The robot's power electronics need a carrier inside its tub, above the battery. Measure from the robot's centre at ground level: x sideways, y rearward, z up.

The tub's cheeks are at x = ±83 inside, with M5 screws coming through them at y = ±80 and ±300, z = 226. The end walls are at y = ±346. The battery's top is at z = 188 and the deck's underside at 295. Round a cross shaft at y = 0, z = 205, a 62 mm disc stands 10 mm proud of each cheek.

It carries a power board of 140 x 170 mm, six drive boards of 70 x 112, a contactor (66 x 40, 37 high), a fuse (20 x 62) and a 150 W brake resistor (48 x 98, 32 high), under 2 kg together. Each board has M3 holes at its corners, 5 mm in from the edges, and the power board a fifth at x = -2, y = -24, which backs its studs. The M4 holes lie 54 mm apart in the contactor, 50 in the fuse and 36 x 70 in the resistor. Two 6.5 mm battery leads rise from below near y = -210. The place is dry. 1,000 a year.

The boards must be reached from above, so all units lie side by side on one level. Four rows of two places, with the power board in the middle, fill a plate 165 mm wide and 670 long. Six places hold drive boards. The two left over take the resistor, and the contactor with the fuse.

I laser-cut it from 1.9 mm 5052, which also spreads the resistor's heat. With its underside at z = 240 it leaves 52 mm over the battery and room for the resistor below the deck. Flanges 25 mm deep fold down against the cheeks, stiffen the plate and hold nuts for the M5 screws. The tray is 165 mm wide over the flanges. At 165.9, just what the tub measures inside, the tub's paint or a bend a few tenths out could jam it on the way down. So it has nearly 0.5 mm of play on each side, and the screws then draw the flanges out to the cheeks.

The discs round the shaft reach z = 236, right where the flanges would be. So the flanges stop at y = ±45, and between them the plate is flat and 6 mm narrower on each side. The battery leads pass a 40 mm hole with a grommet. The place is dry, so the sheet stays bare.

The model, in FreeCAD:

```python
"""Tray."""

import FreeCAD as App
import Part
from FreeCAD import Vector

X, Z = Vector(1, 0, 0), Vector(0, 0, 1)
BOTH = (-1, 1)
THICK = 3.04
THIN = 1.9
CLEAR = {3: 3.4, 4: 4.5, 5: 5.5, 6: 6.6, 8: 9, 10: 11}
CLINCH = {4: (5.4, 7.9, 2), 5: (6.4, 8.7, 2), 6: (8.7, 11, 4)}  # shank, body, height
STANDOFF_D = 4.2
TUB_HALF = 86
TUB_INSIDE = TUB_HALF - THICK
GROMMET_D = 40
TRAY_Z, TRAY_END = 240, 335
TRAY_HALF = TUB_INSIDE - 0.46  # play for paint and bends; the screws draw the flanges out to the cheeks
TRAY_SCREWS = [(TUB_HALF, y, 226) for y in (-300, -80, 80, 300)]
DRIVE_BOARD = (70, 112)
POWER_BOARD = (140, 170)
BOARD_EDGE = 5
DRIVE_BOARDS = [(39, -274), (39, 274), (39, -150)]  # left front wheel, left rear wheel, left steering; the right side is turned round
STUD_POST = (-2, -24, 0)
CONTACTOR_AT, FUSE_AT, RESISTOR_AT, TRAY_HOLE = (-32, -122), (-62, -180), (39, 150), (-24, -190, TRAY_Z)
CONTACTOR_HOLES, FUSE_HOLES, RESISTOR_HOLES = [(s * 27, 0, 0) for s in BOTH], [(0, s * 25, 0) for s in BOTH], [(s * 18, s * 35, 0) for s in BOTH]
TRAY_UNITS = {"Contactor": (CONTACTOR_AT, CONTACTOR_HOLES), "Main fuse": (FUSE_AT, FUSE_HOLES), "Brake resistor": (RESISTOR_AT, RESISTOR_HOLES)}


def mirrored(points):
    return [(s * p[0], *p[1:]) for s in BOTH for p in points]


def turned_round(points):
    return [(s * x, s * y, z) for s in BOTH for x, y, z in points]


def board_holes(size):
    return [(s * (size[0] / 2 - BOARD_EDGE), t * (size[1] / 2 - BOARD_EDGE), 0) for s in BOTH for t in BOTH] + ([STUD_POST] if size == POWER_BOARD else [])


TRAY_STANDOFFS = turned_round([(x + u, y + v, TRAY_Z) for x, y in DRIVE_BOARDS for u, v, _ in board_holes(DRIVE_BOARD)]) + [(u, v, TRAY_Z) for u, v, _ in board_holes(POWER_BOARD)]


def bar(half, bottom, top, start, end, r):
    """A bar along y, with its two long top edges round."""
    box = Part.makeBox(2 * half, end - start, top - bottom, Vector(-half, start, bottom))
    edges = [e for e in box.Edges if abs(e.CenterOfMass.z - top) < 1e-6 and abs(abs(e.CenterOfMass.x) - half) < 1e-6]
    return box.makeFillet(r, edges)


def channel(start, end):
    """A bent sheet with its flanges down: the inside radius is one thickness."""
    outside = bar(TRAY_HALF, TRAY_Z - 25, TRAY_Z + THIN, start, end, 2 * THIN)
    inside = bar(TRAY_HALF - THIN, TRAY_Z - 35, TRAY_Z, start - 10, end + 10, THIN)
    return outside.cut(inside)


def punch(points, way, d, reach=4):
    """Cutters for holes through the sheet that lies at these points."""
    return [Part.makeCylinder(d / 2, 2 * reach, Vector(*p) - way * reach, way) for p in points]


middle = Part.makeBox(2 * TRAY_HALF - 12, 90, THIN, Vector(6 - TRAY_HALF, -45, TRAY_Z))
tray = middle.multiFuse([channel(-TRAY_END, -45), channel(45, TRAY_END)]).removeSplitter()

cutters = punch(mirrored(TRAY_SCREWS), X, CLINCH[5][0], 6)
cutters += punch(TRAY_STANDOFFS, Z, STANDOFF_D)
cutters += punch([(x + u, y + v, TRAY_Z) for (x, y), points in TRAY_UNITS.values() for u, v, _ in points], Z, CLEAR[4])
cutters += punch([TRAY_HOLE], Z, GROMMET_D)

result = tray.cut(cutters)
Part.show(result)
```
